Keep rain, spray and sun off the flight electronics in a drone's nose with a hood that lifts off for service; 300 a year. With y forward from the aircraft's middle and z from the arms' centreline, it is held by M4 screws at (±90, 454) and (±208, 328), z = -4, in brackets whose faces lean inward by 3°; 40 mm box stubs pass out at x = 0 and through the corners at about x = ±182, with bolt heads up to z = 27. The electronics reach z = 52 at y = 308 and a satellite receiver z = 38 at y = 417, which must see the sky through the hood, and the tank's front face stands behind it at y = 258, with a hollow to y = 250 within x = ±60 and corners cut back from (±125, 258) to (±170, 216). The frame's rails run back inside the hood's sides, their outer faces at x = ±170 and their tops at z = 20.

The receiver rules out metal, and 300 a year rules out a large injection mould. I vacuum-form the hood from 4 mm ASA sheet, which keeps its colour and toughness in the sun, then trim it on a router. Forming stretches the sheet to about twice its area, so the wall comes out near the 2 mm drawn.

Forming wants an open underside, draft and soft edges. The skirt leans by 3°, the same as the brackets, so the screws pull it flat, and the edges have a 7 mm radius. The roof rises toward the tank, over the tallest electronics, and is creased lengthwise, which stiffens the thin sheet. The front has a shallow recess, 3.5 mm deep.

The rim hangs to z = -25, below the screws. Three notches, open at the bottom, let the hood drop over the stubs. They are 50 to 52 mm wide and reach z = 29, 2 mm above the bolt heads. The rear edge follows the tank's front with a 4 mm gap, which narrows to 2 mm at the flanks of the tank's hollow, and its sides reach back to y = 226, beside the tank's corners. Left open to the sky, this gap would let rain running down the tank's face drip onto the wiring behind the electronics. I close it with a strip of soft closed-cell EPDM, 15 mm wide and 5 mm thick, glued under the whole rear edge. It is cut from sheet in one piece, since a straight strip wouldn't lie flat round the edge's corners. It stands out 2 mm further than the gap is wide, so 6 mm along most of the edge and 4 mm at the hollow's flanks, and presses on the tank all along. The rain runs off along it to the hood's sides, and the strip lifts off with the hood. The four screw holes are 4.5 mm.

The model, in build123d:

```python
"""Front cover. y points forward from the aircraft's middle; z is counted from the floor, 580 below the arms' centreline."""

import math
from build123d import *

COVER_WALL, COVER_RIM, COVER_DRAFT, COVER_EDGE_R, ROOF_HALF = 2, 555, 3, 7, 250
COVER_END, COVER_SIDE = 455, 176
COVER_PLAN = [(102, COVER_END, 30), (134, 448, 20), (235, 360, 19)]
FRONT_COVER_PLAN = [*COVER_PLAN, (COVER_SIDE, 288, 40), (COVER_SIDE, 180, 16)]
FRONT_ROOF = [(470, 628, 84, 625, 126, 619, 593), (395, 651, 101, 644, 143, 630, 605), (320, 669, 118, 658, 160, 639, 612), (245, 681, 132, 666, 176, 644, 614), (170, 687, 138, 668, 182, 645, 614)]
FRONT_COVER_TRIM = [(64, 254, 10), (79, 262, 14), (127, 262, 14), (166, 226, 0), (ROOF_HALF, 226, 0), (ROOF_HALF, 150, 0)]  # follows the tank's front; a foam strip glued under this edge closes the gap
RECESS_W, RECESS_DEPTH = 124, 3.5
NOTCHES, NOTCH_TOP, NOTCH_DEPTH, NOTCH_R = [(0, 52), (182, 50), (-182, 50)], 609, 82, 7.2  # for the stubs: x, width
TANK_TOP = 736
COVER_SCREW_X, COVER_SCREW_ALONG, COVER_SCREW_Z = 90, 42, 576
STATUS_LAMP_X, STATUS_LAMP_Z, STATUS_LAMP_HOLE = 40, 572, 10
CUT = Mode.SUBTRACT


def sin(a):
    return math.sin(math.radians(a))


def cos(a):
    return math.cos(math.radians(a))


def tan(a):
    return math.tan(math.radians(a))


def both_sides(half):
    """A whole outline from its right half."""
    return [*half, *[(-x, *rest) for x, *rest in reversed(half) if x]]


def outline(points, radius=0):
    """A face through (x, y) or (x, y, corner radius)."""
    corners = []
    for a, b, c in zip([points[-1], *points], points, [*points[1:], points[0]]):
        p, r = Vector(b[:2]), b[2] if len(b) > 2 else radius
        u, v = (Vector(a[:2]) - p).normalized(), (Vector(c[:2]) - p).normalized()
        half = u.get_angle(v) / 2
        corners.append([p + u * (r / tan(half)), p + (u + v).normalized() * (r / sin(half) - r), p + v * (r / tan(half))] if r else [p])
    edges = []
    for corner, following in zip(corners, [*corners[1:], corners[0]]):
        edges += [Edge.make_three_point_arc(*corner)] if len(corner) == 3 else []
        edges.append(Edge.make_line(corner[-1], following[0]))
    face = Face(Wire(edges))
    return face if face.normal_at().Z > 0 else -face


def inset(points, by):
    """The same corners moved inward, their radii with them."""
    way = math.copysign(1, sum(a[0] * b[1] - a[1] * b[0] for a, b in zip(points, [*points[1:], points[0]])))
    moved = []
    for a, b, c in zip([points[-1], *points], points, [*points[1:], points[0]]):
        u, v = (Vector(b[:2]) - Vector(a[:2])).normalized(), (Vector(c[:2]) - Vector(b[:2])).normalized()
        p = Vector(b[:2]) + Vector(-u.Y - v.Y, u.X + v.X) * (way * by / (1 + u.dot(v)))
        moved.append((p.X, p.Y, *[r and r - by * way * math.copysign(1, u.cross(v).Z) for r in b[2:]]))
    return moved


def turned(profile, axis=Axis.Z):
    """A solid of revolution through (radius, place along the axis)."""
    across = Vector(0, 1, 0) if axis == Axis.X else Vector(1, 0, 0)
    return Solid.revolve(Face(Wire.make_polygon([across * r + axis.direction * h for r, h in profile])), 360, axis)


def rod(d, start, way, length):
    return Solid.make_cylinder(d / 2, length, Plane(start, z_dir=way))


def hole(at, along, d, depth, tap=False, sink=0):
    """One line of a piece's hole table; a tapped hole is drawn at its thread's diameter."""
    return dict(at=tuple(at), along=tuple(along), d=d, depth=depth, tap=tap, sink=sink)


def drilled(holes, overrun=0):
    sinks = [Plane(h["at"], z_dir=h["along"]) * turned([(0, -1), (h["sink"] / 2 + 1, -1), (0, h["sink"] / 2)]) for h in holes if h["sink"]]
    return [rod(h["d"], Vector(h["at"]) - Vector(h["along"]) * overrun, h["along"], h["depth"] + 2 * overrun) for h in holes] + sinks


def roof_section(rows, k, wall):
    y, crown, crease_x, crease_z, valley_x, valley_z, edge_z = rows[k]
    before, after = rows[max(k - 1, 0)], rows[min(k + 1, len(rows) - 1)]
    lean = math.hypot(1, (after[3] - before[3]) / (after[0] - before[0]))
    half = [(ROOF_HALF, COVER_RIM - 40, 0), (ROOF_HALF, edge_z, 0), (valley_x, valley_z, 70), (crease_x, crease_z, 45), (0, crown, 500)]
    edges = outline(inset(both_sides(half), wall * lean)).edges()
    top = Wire([e for e in edges if e.bounding_box().min.Y > COVER_RIM])
    points = [Vector(p.X, y, p.Y) for p in sorted((top @ (n / 36) for n in range(37)), key=lambda p: p.X)]
    feet = [points[-1], *[Vector(p.X, y, COVER_RIM - 40) for p in (points[-1], points[0])], points[0]]
    return Face(Wire([Edge.make_spline(points, parameters=list(range(37))), *Wire.make_polygon(feet, close=False).edges()]))


def cover_form(plan, rows, wall, low):
    """The solid under a cover's outside (wall 0) or inside, down to z = low. Its end points toward +y."""
    high = rows[-1][1] + 5
    with BuildPart() as form:
        loft([Pos(0, 0, z) * outline(inset(both_sides(plan), wall + (z - COVER_RIM) * tan(COVER_DRAFT))) for z in (low, high)], ruled=True)
        loft([roof_section(rows, k, wall) for k in range(len(rows))], mode=Mode.INTERSECT)
        fillet([e for e in form.edges() if e.bounding_box().min.Z > COVER_RIM + 10], COVER_EDGE_R - wall)
        skirt = Plane((0, COVER_END, COVER_RIM), x_dir=(-1, 0, 0), z_dir=(0, cos(COVER_DRAFT), sin(COVER_DRAFT)))
        recess = both_sides([(RECESS_W / 2, -40, 0), (RECESS_W / 2, high - COVER_RIM, 0)])  # open at the top
        flank = wall * tan(20)  # the flanks lie at 40 degrees
        loft([skirt.offset(-wall - deep) * outline(inset(recess, deep / tan(40) - flank)) for deep in (-0.5, RECESS_DEPTH)], ruled=True, mode=CUT)
    return form.part


def notch(x, width):
    return Pos(x, 0) * outline(both_sides([(width / 2, COVER_RIM - 10, 0), (width / 2, NOTCH_TOP, NOTCH_R)]))


def cover_screw_planes():
    """Where the four screws bear on a cover's skirt, facing outward."""
    back = (COVER_SCREW_Z - COVER_RIM) * tan(COVER_DRAFT)
    tip, waist = Vector(COVER_PLAN[-1][:2]), Vector(FRONT_COVER_PLAN[3][:2])
    along = (waist - tip).normalized()
    spots = [(Vector(COVER_SCREW_X, COVER_END), Vector(0, 1)), (tip + along * COVER_SCREW_ALONG, Vector(-along.Y, along.X))]
    return [Plane((s * (p.X - n.X * back), p.Y - n.Y * back, COVER_SCREW_Z), x_dir=(-n.Y, s * n.X, 0), z_dir=(s * n.X * cos(COVER_DRAFT), n.Y * cos(COVER_DRAFT), sin(COVER_DRAFT))) for p, n in spots for s in (1, -1)]


def status_lamp_plane():
    y = COVER_END - RECESS_DEPTH - (STATUS_LAMP_Z - COVER_RIM) * tan(COVER_DRAFT)
    return Plane((STATUS_LAMP_X, y, STATUS_LAMP_Z), x_dir=(-1, 0, 0), z_dir=(0, cos(COVER_DRAFT), sin(COVER_DRAFT)))


def cover_holes(rear):
    spots = [(p, 4.5) for p in cover_screw_planes()] + [(status_lamp_plane(), STATUS_LAMP_HOLE)] * rear
    return [hole(p.origin + p.z_dir, -p.z_dir, d, COVER_WALL + 4) for p, d in spots]


with BuildPart() as cover:
    add(cover_form(FRONT_COVER_PLAN, FRONT_ROOF, 0, COVER_RIM))
    add(cover_form(FRONT_COVER_PLAN, FRONT_ROOF, COVER_WALL, COVER_RIM - 10), mode=CUT)
    extrude(outline(both_sides(FRONT_COVER_TRIM)), TANK_TOP, mode=CUT)
    extrude([Plane.XZ.offset(-COVER_END - 1) * notch(*spot) for spot in NOTCHES], NOTCH_DEPTH, mode=CUT)
    add(drilled(cover_holes(False)), mode=CUT)

result = cover.part
```
